The drive of a thumb exoskeleton has a two-part case; this half receives the screws. In mm from the output axle, x to the motor and depth from the joint, it holds 3 mm pins at x 0 and 13 ending 9.15 deep, an output wheel 20.7 across and 2.8 thick centred on the joint, a 17.3 wide bevel wheel with a nut, 7 across flats, on a hub that ends 7.15 deep, an 8 × 4 bush ending at x 27.4 and a motor 12 wide, 10 high and 24 long behind it. The wheel's tongue, 5 wide and as thick as the wheel, swings out through the nose; in line with it a lug, 2.4 wide, at radius 5 to 7.8 and 3.7 deep, must be stopped at 153° and 219° against 0.7 N m. The other half has a nose of radius 12.5 and a 15.2 wide tail to x 56, from which five 0.7 cores leave; its 1.6 mm tapping screws end 5.7 deep at 8.3, ±9.7 and 21.8, ±7.4. Trunnions of 3.9 at x 29.5 and a 4 mm peg at x 49 are shared by both halves.

Two ribs do what is special here. They stand 2.1 mm beside the tongue's line at 153° and 219° and span from the axle boss to the nose's wall, so they are held at both ends and along the floor. The lug meets them with 0.7 N m / 6.4 mm = 109 N over 2.8 × 1.9 mm, about 20 N/mm², which PA6-GF30 carries.

It is moulded in a two-plate tool; everything draws toward the joint or the outside. The pins stand in 2.98 mm holes without play and so also locate the two halves. The motor lies in a pocket 0.02 mm tighter than itself, and the screws clamp it.

The room for nut and hub leaves only 0.55 mm of the 1.7 mm floor, so an 11 mm boss stands out round the second pin and covers it. At the tail a tongue reaches into the other half and leaves 0.6 mm for the 0.7 mm cores, which grips them.

The part in build123d (millimetres):

```python
"""Thumb case tray. The output axle is the z axis and the joint z = 0; depths run toward -z, angles from x toward y."""

import math
from build123d import *

TONGUE_STOPS = (106, 285)  # ends of the slot in the nose
THUMB_STOPS = (153, 219)
DRAFT = 1
MODULE = 0.5
WHEEL_TEETH = 40
PINION_TEETH = 12
CENTRES = MODULE * (WHEEL_TEETH + PINION_TEETH) / 2
WHEEL_T = 2.8
STOP_LUG_W = 2.4
TONGUE_W = 5
HUB_END_Z = -7.15
IDLER_PLAY = 0.1  # endwise: less than would close the bevel teeth's backlash
NUT_FLOOR_Z = HUB_END_Z - IDLER_PLAY / 2
AXLE_D = 3
AXLE_L = 16.5
END_PLAY = 0.3
LEAD_IN = 0.3
TIGHT = 0.02  # a pin's plain shank, the bush or the motor in its moulded seat, which so has no play
PINION_HUB_D = 5.4
BUSH_D = 8
BUSH_L = 4
MOTOR_W, MOTOR_H, MOTOR_GEARS, MOTOR_CAN, MOTOR_X = 12, 10, 9, 15, 27.4
MOTOR_END = MOTOR_X + MOTOR_GEARS + MOTOR_CAN
BUSH_X = MOTOR_X - BUSH_L / 2
NOSE_R, CASE_Z, CASE_FLOOR_Z, CASE_EDGE = 12.5, 7.75, 6.05, 1.2
CHEEK, NECK_Y, NECK_X, TAIL_Y, CASE_END = (8.3, 11.7), 9.5, (19, 23.4), 7.6, 56
CASE_SCREWS = [(x, s * y) for x, y in ((8.3, 9.7), (21.8, 7.4)) for s in (1, -1)]
SCREW_PILOT = 1.25
AXLE_SEAT_Z, AXLE_BOSS_D = 7.35, 5.4
NUT_ROOM_D, TRAY_BOSSES = 8.8, {0: 7, CENTRES: 11}  # outside the tray, round the pins' ends; the larger also covers the clutch nut
WHEEL_ROOM_D, BEVEL_ROOM_D, PINION_ROOM_W = 21.8, {"lid": 16.4, "tray": 18.2}, 10
PIVOT_X, PIVOT_D, PIVOT_Y = 29.5, 4, 9.9  # splay trunnions
PEG_X = 49
PEG_D = 4
PEG_Y = 9.1
TRENCH_Y = 4.65
SENSOR_X = (2.9, 54.6)
HARNESS_Z = 3.2
CORE_GRIP = 0.6
HARNESS_W = 5.8
THUMB_RIB_X, THUMB_RIB_W = 1.2, 1.8  # the thumb's stop ribs span from the axle boss to the nose's wall


def polar(r, degrees):
    return Vector(r * math.cos(math.radians(degrees)), r * math.sin(math.radians(degrees)))


def tan(degrees):
    return math.tan(math.radians(degrees))


def post(at, d, z0, z1, taper=DRAFT / 2):
    """A round boss or core pin from z0, where it is d across, narrowing toward z1."""
    return Solid.make_cone(d / 2, d / 2 - abs(z1 - z0) * tan(taper), abs(z1 - z0), Plane((*at, z0), z_dir=(0, 0, z1 - z0)))


def pin(at, d, z0, z1):
    return Solid.make_cylinder(d / 2, abs(z1 - z0), Plane((*at, z0), z_dir=(0, 0, z1 - z0)))


def block(at, size, z0, z1, taper=DRAFT / 2):
    """A rib or window from z0, where it has this size, narrowing toward z1."""
    less = 2 * abs(z1 - z0) * tan(taper)
    return Solid.make_loft([Pos(*at, z) * Wire.make_rect(size[0] - k, size[1] - k) for z, k in ((z0, 0), (z1, less))], ruled=True)


def case_outline(z, inset=0.0):
    """The outline at this height over the parting, drawn in by the draft."""
    less = inset + z * tan(0.6 * DRAFT)
    nose, neck, tail, end = NOSE_R - less, NECK_Y - less, TAIL_Y - less, CASE_END - less
    with BuildSketch(Plane.XY.offset(z)) as outline:
        with BuildLine():
            CenterArc((0, 0), nose, 90, 180)
            side = [Spline((0, nose), (CHEEK[0], CHEEK[1] - less), (NECK_X[0], neck), tangents=((1, 0), (1, 0))), Line((NECK_X[0], neck), (NECK_X[1], neck)),
                      Spline((NECK_X[1], neck), (NECK_X[1] + 2.8, tail), tangents=((1, 0), (1, 0))), Line((NECK_X[1] + 2.8, tail), (end - 1.6, tail)),
                      RadiusArc((end - 1.6, tail), (end, tail - 1.6), 1.6)]
            mirror(side, about=Plane.XZ)
            Line((end, tail - 1.6), (end, 1.6 - tail))
        make_face()
    return outline.sketch


def nose_slot():
    """The tongue swings in it; the two ribs stop the wheel before the tongue reaches its ends."""
    low, high = TONGUE_STOPS
    with BuildPart() as slot:
        with BuildSketch():
            Polygon(*[polar(r, low) + polar(TONGUE_W / 2, low - 90) for r in (8, 20)], polar(24, 150), polar(24, 230),
                    *[polar(r, high) + polar(TONGUE_W / 2, high + 90) for r in (20, 8)], (-4, 0), align=None)
        extrude(amount=WHEEL_T / 2 + 0.35)
    return slot.part


def nut_room():
    return post((CENTRES, 0), NUT_ROOM_D, CASE_FLOOR_Z - 1, -NUT_FLOOR_Z)


def bush_room(d, start):
    return Plane.YZ * pin((0, 0), d, start, MOTOR_X + 1)


def case_half(name):
    """What both halves share, from the parting at z = 0 upward."""
    outlines, slot = [case_outline(z) for z in (0, CASE_Z)], nose_slot()
    with BuildPart() as half:
        loft(outlines, ruled=True)
        fillet(half.faces().sort_by(Axis.Z)[-1].edges(), CASE_EDGE)
        for d, x, y0, y1 in ((PIVOT_D - 0.1, PIVOT_X, PIVOT_Y, -PIVOT_Y), (PEG_D, PEG_X, PEG_Y, 0)):  # trunnions and stop peg, half in each half
            peg = Solid.make_cylinder(d / 2, y0 - y1, Plane((x, y0, 0), x_dir=(0, 0, -1), z_dir=(0, -1, 0)))
            add(peg.chamfer(0.3, None, peg.edges().filter_by(GeomType.CIRCLE)))
        split(bisect_by=Plane.XY)
        add(post((0, 0), WHEEL_ROOM_D, 0, CASE_FLOOR_Z), mode=Mode.SUBTRACT)  # output wheel
        for at in CASE_SCREWS[:2]:
            add(post(at, 3.4, CASE_FLOOR_Z, 2))
        add(post((CENTRES, 0), BEVEL_ROOM_D[name], 0, CASE_FLOOR_Z), mode=Mode.SUBTRACT)  # bevel wheel
        add(block(((CENTRES + BUSH_X) / 2, 0), (BUSH_X - CENTRES, PINION_ROOM_W), 0, CASE_FLOOR_Z), mode=Mode.SUBTRACT)  # bevel pinion
        add(block(((MOTOR_X + MOTOR_END) / 2, 0), (MOTOR_END - MOTOR_X - TIGHT, MOTOR_W - TIGHT), (MOTOR_H - TIGHT) / 2, 0, -DRAFT / 2), mode=Mode.SUBTRACT)  # the screws clamp the motor's plates on its floor
        add(block(((CENTRES + SENSOR_X[1] + 0.2) / 2, 0), (SENSOR_X[1] + 0.2 - CENTRES, 2 * TRENCH_Y), 0, CASE_FLOOR_Z), mode=Mode.SUBTRACT)  # room for the motor's terminals; in the other half, for a circuit board
        add(slot, mode=Mode.SUBTRACT)
    return half.part


def bush_seat():
    """Half a bore for the bush in two ribs, with a lip before it"""
    front = MOTOR_X - BUSH_L
    with BuildPart() as seat:
        add(block((BUSH_X - 0.55, 0), (BUSH_L + 1, PINION_ROOM_W + 1), CASE_FLOOR_Z, 0))
        add([bush_room(BUSH_D - TIGHT, front), bush_room(PINION_HUB_D + 0.6, CENTRES), block((BUSH_X, 0), (1.4, 2 * PINION_ROOM_W), 0, CASE_FLOOR_Z)], mode=Mode.SUBTRACT)
    return seat.part


def stop_frame(angle, side, width):
    """Its x runs along a stop of this width, which the wheel's lug meets when the tongue stands at this angle."""
    return Rot(0, 0, angle) * Pos(0, side * (STOP_LUG_W + width) / 2)


def tray_stop(frame, start, width):
    """A rib from the nose's wall inward, under the output wheel."""
    rib = frame * block(((start + NOSE_R) / 2, 0), (NOSE_R - start, width), CASE_FLOOR_Z + 0.2, WHEEL_T / 2 + 0.4).mirror(Plane.XY)
    return rib & pin((0, 0), 2 * NOSE_R - 1, 0, -CASE_Z)


def case_tray(stops, *slots):
    """The two axle pins, which stand tight in it, and the tongue at its tail locate it on the lid."""
    half, seat, boss_z = case_half("tray"), bush_seat(), (WHEEL_T + END_PLAY) / 2
    with BuildPart() as tray:
        add(half)
        add(post((0, 0), AXLE_BOSS_D, CASE_FLOOR_Z, boss_z))
        add([post((x, 0), d, CASE_Z, AXLE_L - AXLE_SEAT_Z, 35) for x, d in TRAY_BOSSES.items()])
        add([nut_room(), *slots], mode=Mode.SUBTRACT)
        add(seat)
        add(block((CASE_END - 0.6, 0), (1.1, HARNESS_W - 0.3), 0.1, CORE_GRIP / 2 - HARNESS_Z))  # cord grip
        with Locations((0, 0), (CENTRES, 0)):
            Hole((AXLE_D - TIGHT) / 2)
        add([post((x, 0), AXLE_D + 2 * LEAD_IN, z, z + 0.4, 45) for x, z in ((0, boss_z), (CENTRES, -NUT_FLOOR_Z))], mode=Mode.SUBTRACT)
        add([post(at, SCREW_PILOT + 0.05, 0, 6.3) for at in CASE_SCREWS], mode=Mode.SUBTRACT)
        mirror(tray.part, Plane.XY, mode=Mode.REPLACE)
        add(stops)
    return tray.part


result = case_tray([tray_stop(stop_frame(angle, side, THUMB_RIB_W), THUMB_RIB_X, THUMB_RIB_W) for angle, side in zip(THUMB_STOPS, (-1, 1))])
```
